This is the body a hand-pumped jack is built on. Datum: sole centre, z up, mm.

- Cylinder: M45 x 1.5 on the axis, washer at z 24. Reservoir: 72 across, gasket at z 39.
- Pump barrel: M16 x 1.5 at x 51, washer at z 42, port floor at z 27.
- Link: cheeks 8 apart, 8 mm pin at x 51, y 26, z 28.
- Release and overload screws: M10 x 1 behind a 12 mm land with a 12.7 mm O-ring. Release enters at y −48, z 24, dipping 15°; overload at x −57, y 5, z 12, level.
- Balls: suction, delivery and release 5 mm, overload 3 mm.
- Below: a 10 mm stud, 3 high, centres the sole over a 20 mm rod carrying 66 kN.

Pressure reaches 650 bar. Springs 20 mm across stand 85 from the axis. Damp, oily places; 4,000 yearly.

Bosses point in three directions round one thick hub, so I cast it in sand. Ductile iron stands the pressure and cuts cleanly for threads and seats. Outer walls have 2° of draft and filleted roots. The link's lug is 8.4 mm thick at its foot, and draft brings it to 7 mm where the cheeks begin.

The hub is 84 mm across on a 98 x 106 x 8 mm flange with four ribs. Between the cylinder's floor and the 3.5 mm deep stud recess there is 20.5 mm, crossed by oil ways. The rod's 66 kN shears the iron that is left at under 60 MPa.

All oil ways are straight drillings. Two level galleries at z 12 start from the pump end and are closed with M6 plugs. Drill points leave 3 mm seats for the 5 mm balls and a 2 mm seat for the overload ball.

The overload port opens at 13.5 mm through a cone of 20° per side, blended into its bore, so the O-ring enters uncut. Outside it is painted.

The part in build123d (millimetres):

```python
"""Jack base."""

from math import radians, sqrt, tan
from build123d import *

recess_d = 11
recess_h = 3.5
flange_w, flange_len, flange_t, base_d, base_h, draft_angle = 98, 106, 8, 84, 42, 2
rib_t, rib_h, rib_reach, rib_angle, cast_fillet = 7, 33, 59, 37, 2
seat_z = 39
floor_z = 24
shell_d = 72
cyl_d = 45
cyl_pitch = 1.5
relief_d = 46.2
relief_w = 5
seat_d = shell_d + 0.5
pump_x, pump_boss_d = 51, 30
pump_floor, pump_thread, pump_pitch = 27, 16, 1.5  # M16 x 1.5
pump_tapped = base_h - pump_floor - 1.5 * pump_pitch
pivot_hole = 8.1
lug_y = 26
lug_z = 28
lug_t = 8.4
ball_d, ball_pocket, ball_seat, ball_lift = 5, 6, 3, 1.5
gallery_d, gallery_z, pressure_y, suction_y, delivery_x, well_r, block_x, plug_d = 5, 12, 5, -4, 13, 27.5, 67, 6
delivery_z, suction_z = floor_z - ball_lift - ball_d / 2, pump_floor + 1 - ball_lift - ball_d / 2
port_d, port_len, port_lead_in, port_thread, port_pitch = 12, 9.5, 13, 10, 1  # M10 x 1 behind a reamed sealing bore
lead_in_d, lead_in_angle, lead_in_r = 13.5, 20, 1  # the overload port opens wider than its O-ring even where the cast face falls away
lead_in_len = (lead_in_d - port_d) / 2 / tan(radians(lead_in_angle))
release_tapped, overload_tapped = 21, 28.5
stem_relief = (7, 9.5)
release_y, release_z, release_dip, release_ball_at, release_boss_d = -48, 24, 15, 28.5, 22
release_pocket = 7
overload_x = -57
overload_ball_d = 3
overload_seat = 2
overload_ball_at = 55.5
overload_sunk = 6
overload_spare = 1.3
BOTTOM = (Align.CENTER, Align.CENTER, Align.MIN)
X, Y, Z = Vector(1, 0, 0), Vector(0, 1, 0), Vector(0, 0, 1)
release_mouth, release_way = Vector(0, release_y, release_z), Y.rotate(Axis.X, -release_dip)
overload_mouth = Vector(overload_x, pressure_y, gallery_z)
overload_port, overload_bore = overload_mouth + X * overload_sunk, overload_sunk + stem_relief[0] + overload_spare


def point_len(d):
    """Length of the point of a 118 degree drill."""
    return d / 2 / tan(radians(59))


def drilled(at, along, d, depth, tap=0, tap_depth=0, countersink=0, **_):
    """What a drill, and a tap or countersink after it, take away; depth is to the end of the full diameter."""
    with BuildPart(mode=Mode.PRIVATE) as hole:
        with BuildSketch(Plane.XZ):
            Polygon((0, -1), (d / 2, -1), (d / 2, depth), (0, depth + point_len(d)), align=None)
            if tap:
                Polygon((0, -1), (tap / 2, -1), (tap / 2, tap_depth), (0, tap_depth), align=None)
            if countersink:
                Polygon((0, 0), (countersink / 2, 0), (0, countersink / 2), align=None)
        revolve(axis=Axis.Z)
    return Plane(at, z_dir=along).location * hole.part


def seat_depth(ball_at, ball, seat, pocket):
    """Depth of a pocket whose point leaves a seat on which the ball's centre lies at ball_at."""
    return ball_at + sqrt(ball**2 - seat**2) / 2 - point_len(pocket - seat)


down_holes = [
    dict(at=(pump_x, suction_y, pump_floor), d=ball_pocket, depth=seat_depth(pump_floor - suction_z, ball_d, ball_seat, ball_pocket)),
    dict(at=(delivery_x, pressure_y, floor_z), d=ball_pocket, depth=seat_depth(floor_z - delivery_z, ball_d, ball_seat, ball_pocket)),
    dict(at=(pump_x, suction_y, pump_floor), d=ball_seat, depth=pump_floor - gallery_z),  # suction seat
    dict(at=(pump_x, pressure_y, pump_floor), d=ball_seat, depth=pump_floor - gallery_z),  # pump outlet
    dict(at=(delivery_x, pressure_y, floor_z), d=ball_seat, depth=floor_z - gallery_z),  # delivery seat
    dict(at=(0, -10, floor_z), d=ball_seat, depth=11),  # cylinder to release
    dict(at=(well_r, suction_y, seat_z), d=4, depth=seat_z - gallery_z),  # reservoir to suction
    dict(at=(0, -well_r, seat_z), d=4, depth=20),  # release to reservoir
    dict(at=(-well_r, pressure_y, seat_z), d=4, depth=seat_z - gallery_z),  # overload valve to reservoir
]
port = dict(d=port_thread - port_pitch, tap=port_thread, pitch=port_pitch)
side_holes = [
    dict(at=(block_x, pressure_y, gallery_z), along=-X, d=gallery_d, depth=block_x - delivery_x + 3, tap=plug_d, tap_depth=plug_d + 3),
    dict(at=(block_x, suction_y, gallery_z), along=-X, d=gallery_d, depth=block_x - well_r + 2, tap=plug_d, tap_depth=plug_d + 3),
    dict(at=release_mouth, along=release_way, d=port_d, depth=port_len, countersink=port_lead_in),
    dict(at=release_mouth, along=release_way, depth=release_tapped + 2.5, tap_depth=release_tapped, **port),
    dict(at=release_mouth, along=release_way, d=release_pocket, depth=seat_depth(release_ball_at, ball_d, ball_seat, release_pocket)),
    dict(at=release_mouth + release_way * release_ball_at, along=release_way, d=ball_seat, depth=12.5),
    dict(at=overload_mouth, along=X, d=port_d, depth=overload_bore),
    dict(at=overload_mouth, along=X, depth=seat_depth(overload_sunk + overload_ball_at, overload_ball_d, overload_seat, port["d"]), tap_depth=overload_tapped, **port),
    dict(at=overload_port + X * (overload_ball_at - 3), along=X, d=overload_seat, depth=9),
    dict(at=(pump_x + lug_t / 2, lug_y, lug_z), along=-X, d=pivot_hole, depth=lug_t + 1),
]


def turned(*outline):
    """A round piece from its (radius, z) outline."""
    with BuildPart(mode=Mode.PRIVATE) as piece:
        with BuildSketch(Plane.XZ):
            Polygon(*outline, align=None)
        revolve(axis=Axis.Z)
    return piece.part


def pad(x0, x1, y0, y1, height, corner, edge):
    """A cast block with draft and a rounded top."""
    with BuildPart(mode=Mode.PRIVATE) as block:
        with BuildSketch(), Locations(((x0 + x1) / 2, (y0 + y1) / 2)):
            RectangleRounded(x1 - x0, y1 - y0, corner)
        extrude(amount=height, taper=draft_angle)
        fillet(block.edges().group_by(Axis.Z)[-1], edge)
    return block.part


def base_casting(stock=0):
    """The jack's base as cast, with stock on the top of its bosses."""
    height = base_h + stock
    with BuildPart() as rib:
        add(pad(-rib_t / 2, rib_t / 2, 0, rib_reach + 4, rib_h + 4, 2.5, 1))
        split(bisect_by=Plane((0, rib_reach, flange_t), z_dir=(0, rib_h - flange_t, rib_reach - base_d / 2)), keep=Keep.BOTTOM)
    with BuildPart() as drum:
        with BuildSketch():
            Circle(base_d / 2)
        extrude(amount=height, taper=draft_angle)
    with BuildPart() as release_boss:
        with BuildSketch(Plane(release_mouth, x_dir=X, z_dir=-release_way)):
            with BuildLine():
                arch = CenterArc((0, 0), release_boss_d / 2, 2 * draft_angle, 180 - 4 * draft_angle)
                Polyline(arch @ 1, arch @ 1 + (arch % 1) * release_z, arch @ 0 - (arch % 0) * release_z, arch @ 0)
            make_face()
        extrude(amount=-16)
        add(drum.part)
        split(bisect_by=Plane.XY.offset(flange_t - 1.5))
        wall = release_boss.faces().filter_by(GeomType.CONE).sort_by(SortBy.AREA)[-1]
        fillet(wall.edges().filter_by_position(Axis.Z, flange_t, height - 1).filter_by_position(Axis.Y, release_y, -base_d / 4), cast_fillet)
    with BuildPart() as pump_boss:
        with BuildSketch():
            SlotCenterPoint((base_d / 2, 0), (pump_x, 0), pump_boss_d)
        extrude(amount=height, taper=draft_angle)
    with BuildPart() as casting:
        add(pad(-flange_w / 2, flange_w / 2, -flange_len / 2, flange_len / 2, flange_t, 8, 2.5))
        add(drum.part)
        for turn in (rib_angle, -rib_angle):
            with PolarLocations(0, 2, turn):
                add(rib.part)
        boss = casting.faces().filter_by(GeomType.CONE).sort_by(SortBy.AREA)[-1]
        deck = casting.faces().filter_by(Plane.XY).sort_by(Axis.Z)[1]
        fillet({*boss.edges().filter_by_position(Axis.Z, 0, height - 1), *deck.inner_wires()[0].edges()}, cast_fillet)
        for block in (
                pad(overload_x, -base_d / 4, pressure_y - 11, pressure_y + 11, 25, 6, 4.5),  # holds the overload valve
                pump_boss.part,
                pad(pump_x - 14, block_x, -13, 14, 21, 4, 2.5),  # takes the plugs of the galleries
                pad(pump_x - lug_t / 2, pump_x + lug_t / 2, 0, lug_y + 12, lug_z + 11, 3.5, 2)):  # the link's lug
            add(block)
            fillet(casting.edges(Select.NEW).filter_by_position(Axis.Z, 0.1, height - 0.1), cast_fillet)
        add(release_boss.part)
    return casting.part


def overload_lead_in():
    """Cutter for the mouth of the overload port: a cone that eases the O-ring in, blended into the sealing bore."""
    with BuildPart(mode=Mode.PRIVATE) as cutter:
        with BuildSketch(Plane.XZ) as section:
            Polygon((0, 0), (lead_in_d / 2, 0), (port_d / 2, lead_in_len), (port_d / 2, overload_sunk), (0, overload_sunk), align=None)
            fillet(section.vertices().sort_by(Axis.Y)[2], lead_in_r)
        revolve(axis=Axis.Z)
    return Plane(overload_mouth, z_dir=X).location * cutter.part


with BuildPart() as base:
    add(base_casting())
    seat_r, thread_r, core_r, relief_r = seat_d / 2, cyl_d / 2, (cyl_d - cyl_pitch) / 2, relief_d / 2
    add(turned((0, floor_z), (core_r, floor_z), (core_r, floor_z + 1), (relief_r, floor_z + 1), (relief_r, floor_z + relief_w), (thread_r, floor_z + relief_w),
               (thread_r, seat_z), (seat_r, seat_z), (seat_r, base_h), (0, base_h)), mode=Mode.SUBTRACT)
    with Locations((pump_x, 0, base_h)):
        CounterBoreHole((pump_thread - pump_pitch) / 2, pump_thread / 2, pump_tapped, base_h - pump_floor)
    Cylinder(recess_d / 2, recess_h, align=BOTTOM, mode=Mode.SUBTRACT)
    for hole in down_holes:
        add(drilled(along=-Z, **hole), mode=Mode.SUBTRACT)
    for hole in side_holes:
        add(drilled(**hole), mode=Mode.SUBTRACT)
    add(overload_lead_in(), mode=Mode.SUBTRACT)

result = base.part
```
